Nine of these blocks hold the live contacts of a 380 V switch off its earthed steel base, so 90,000 are needed a year. The datum is the centre of the foot, with y along the pole and z up.
- Base: two M6 screws at x = ±25, 25 long with 1.6 washers, into 2.5 sheet with 4 mm nuts behind.
- On top: a copper bar 25 wide and 4 thick, its underside at z = 41. It runs from y = −10 out past one end, with a 14 wide tongue back to y = −15. On the three middle blocks of the switch the bar is a bridge, which stops at y = 19 and takes no cable lug.
- A 2.5 contact post lies on the bar. Two M6 x 25 screws at y = ±8 clamp both from below, with 1.6 washers under the heads and 1.6 lock washers and 5.2 nuts on top.
- Cable lug at y = 35: 200 N pull, 30 N m on its bolt.
- At least 12.5 mm over the surface from live to earthed metal.
- Copper at up to 105 °C.
- Length along the pole: 44 at most.

The block must insulate, stand hot copper and resist the twist of a lug bolt. I compression mould it in BMC, a glass-filled polyester that keeps its shape at 105 °C, with 1° of draft on all but the straight sides of the shallow bed and its channel.

A body 35 x 40 mm rises 44 mm between two ears 14 mm high. That ear height lets the 25 mm screw fill its nut. On top, a bed 3 mm deep and 25.2 wide holds the bar by its sides, so the 30 N m doesn't rest on the clamp screws alone. A 14.2 mm channel takes the tongue.

The underside is hollow, 22 x 31 mm and 31.5 deep. This keeps the walls at 4.5 to 6.5 mm and buries the live screw heads. It leaves a 9.5 mm roof: washer, roof, bar, post, lock washer and nut add up to 24.4 mm, just inside a 25 mm screw. The path from the bar down to the ear screws is over 25 mm.

The model, in build123d:

```python
"""Insulator."""

from build123d import *

DRAFT = 1
M6_CLEAR = 6.6
BLOCK_W, BLOCK_L, EARS_W, EAR_R, EAR_PITCH = 35, 40, 66, 6, 50
TONGUE_W, POST_SCREW_PITCH = 14, 16
BLOCK_H, EAR_H, BED_DEPTH, BED_PLAY = 44, 14, 3, 0.2  # the bed keeps terminal or bridge from turning
HOLLOW_W, HOLLOW_L, HOLLOW_H, HOLLOW_R = 22, 31, 31.5, 4  # it hides the live screw heads
TERMINAL_W = 25
COPPER_R = 2
LEAF_W = 20

with BuildPart() as block:
    with BuildSketch():
        RectangleRounded(EARS_W, BLOCK_L, EAR_R)
    extrude(amount=EAR_H, taper=DRAFT)
    with BuildSketch():
        Rectangle(BLOCK_W, BLOCK_L)
    extrude(amount=BLOCK_H, taper=DRAFT)
    with BuildSketch():
        RectangleRounded(HOLLOW_W, HOLLOW_L, HOLLOW_R)
    extrude(amount=HOLLOW_H, taper=DRAFT, mode=Mode.SUBTRACT)
    with BuildSketch(Plane.XY.offset(BLOCK_H)) as bed:
        with Locations((0, -(LEAF_W + BED_PLAY) / 2)):
            Rectangle(TERMINAL_W + BED_PLAY, BLOCK_L, align=(Align.CENTER, Align.MIN))
        Rectangle(TONGUE_W + BED_PLAY, BLOCK_L)
        fillet(bed.vertices().group_by(Axis.Y)[1], COPPER_R)
    extrude(amount=-BED_DEPTH, mode=Mode.SUBTRACT)
    with BuildSketch(Plane.XY.offset(EAR_H)):
        with GridLocations(EAR_PITCH, 0, 2, 1):
            Circle(M6_CLEAR / 2)
    extrude(amount=-EAR_H, taper=-DRAFT, mode=Mode.SUBTRACT)
    with BuildSketch(Plane.XY.offset(BLOCK_H)):
        with GridLocations(0, POST_SCREW_PITCH, 1, 2):
            Circle(M6_CLEAR / 2)
    extrude(amount=HOLLOW_H - BLOCK_H, taper=-DRAFT, mode=Mode.SUBTRACT)

result = block.part
```
